This is the insulating body of a ring current transformer on a 12 kV outdoor breaker, which must hold 75 kV impulse between the live conductor in its window and the earthed winding inside, with 372 mm of creepage and 120 mm of air to earth on a salty coast at -25 to +40 °C. From the ring's centre, the winding is 66 mm inside, 132 mm outside and 50 mm wide; a 25 mm resin sleeve with the conductor passes along the axis in a silicone liner, a live collar 45 mm across starts 30 mm in front, and the leads run straight down in a 9.7 mm sleeve to an earthed tube, 19 mm across, which enters the body for 20 mm, 240 mm below the axis. The pole begins 58 mm behind the centre and a live clamp 48 mm in front, and we make 3,000 a year.

Voltage decides this shape: a live conductor in the middle, an earthed winding round it, and earthed leads that must get away. I cast epoxy under vacuum round the winding, lead sleeve and tube, since an air bubble in the resin would start discharges.

The window is 33 mm at the back and widens by 0.5° a side, so that its core draws and the liner slides in. That leaves about 16 mm of resin inside the winding. A recess 48 mm across and 5 mm deep takes the collar and the liner's rim, still more than 12 mm from the winding. Round the rim, far from live metal, 6 mm of cover is enough, so the ring is 144 mm across.

The leads go down a 26 mm tail with six sheds of 78 mm. Its 144 mm of straight surface and 6 x 52 mm over the sheds give about 450 mm of creepage. Its root is flared for strength.

The model, in build123d:

```python
"""CT body. The origin is the ring's centre; +z points to the front and +y up, so the tail runs down to -y."""

from math import dist, radians, tan
from build123d import *

OUTLET_Z = 455
CORE_DRAFT = 0.5
CT_D = 144
CT_W = 68
CT_RECESS = (48, 5)
CT_CORE = (78, 120, 38)
CT_BUILD = 6
CT_WINDOW = 33
LEAD_SLEEVE = (9.7, 8)
CT_FLOOR, CT_SEAM = CT_W / 2 - CT_RECESS[1], (124, 0.8)  # the ring on the front face: across, deep
CT_TAIL_D = 26
CT_TAIL_LOW = 215
CT_SHED_Z = 247
CT_SHED_PITCH = 20.2
CT_SHEDS = (78,) * 6
CUT = Mode.SUBTRACT
ON_FLOOR = (Align.CENTER, Align.CENTER, Align.MIN)


def outline(*points):
    """A closed outline through (u, v) or (u, v, corner radius)."""
    with BuildSketch() as sketch:
        Polygon(*[p[:2] for p in points], align=None)
        for r in sorted({p[2] for p in points if len(p) > 2}):
            fillet([v for v in sketch.vertices() if any(p[2:] == (r,) and dist(p[:2], (v.X, v.Y)) < 0.001 for p in points)], r)
    return sketch.sketch


def sheds(core, first, pitch, diameters, under, over, blend=2):
    """Outline points of a row of sheds on a core, upward; under and over: thickness at the root, from the rim's plane."""
    points = []
    for k, d in enumerate(diameters):
        z = first + k * pitch
        points += [(core / 2, z - under, blend), (d / 2, z - 0.9, 0.8), (d / 2, z + 0.9, 0.8), (core / 2, z + over, blend)]
    return points


def drafted(d, length):
    """The radius of a cored bore, so far toward its mouth from where it is d across."""
    return d / 2 + length * tan(radians(CORE_DRAFT))


def spin(*points, mode=Mode.ADD):
    """Revolves an outline of (r, z) about z."""
    revolve(Plane.XZ * outline(*points), Axis.Z, mode=mode)


def rod(d, z0, z1, mode=Mode.ADD):
    with Locations((0, 0, min(z0, z1))):
        Cylinder(d / 2, abs(z1 - z0), align=ON_FLOOR, mode=mode)


def bore(d, z0, z1):
    rod(d, z0, z1, CUT)


def ct_ring(build, mode=Mode.ADD):
    inside, outside, wide = CT_CORE
    r0, r1, z = inside / 2 - build, outside / 2 + build, wide / 2 + build
    spin(*[(*p, build) if build else p for p in ((r0, -z), (r1, -z), (r1, z), (r0, z))], mode=mode)


r, z, low = CT_D / 2, CT_W / 2, CT_TAIL_LOW - OUTLET_Z
seam, deep = CT_SEAM[0] / 2, CT_SEAM[1]
upright = Plane((0, 0, 0), x_dir=(1, 0, 0), z_dir=(0, 1, 0))
with BuildPart() as tail:
    spin((0, low), (CT_TAIL_D / 2, low, 1), *sheds(CT_TAIL_D, CT_SHED_Z - OUTLET_Z, CT_SHED_PITCH, CT_SHEDS, 1.4, 2.6, 1.5), (CT_TAIL_D / 2, -101), (20, -66), (0, -66))
with BuildPart() as part:
    spin((CT_WINDOW / 2, -z), (r, -z, 5), (r, z - 8, 1), (r - 1.5, z - 7), (r - 1.5, z, 4), (CT_RECESS[0] / 2, z, 1), (CT_RECESS[0] / 2, CT_FLOOR, 2), (drafted(CT_WINDOW, z + CT_FLOOR), CT_FLOOR))
    spin((seam - deep, z), (seam, z - deep), (seam + deep, z), mode=CUT)
    add(upright * tail.part)
    ct_ring(CT_BUILD, CUT)
    with Locations(upright):
        bore(19, low, low + 20)
        bore(LEAD_SLEEVE[0], low, -CT_CORE[1] / 2)

result = part.part
```
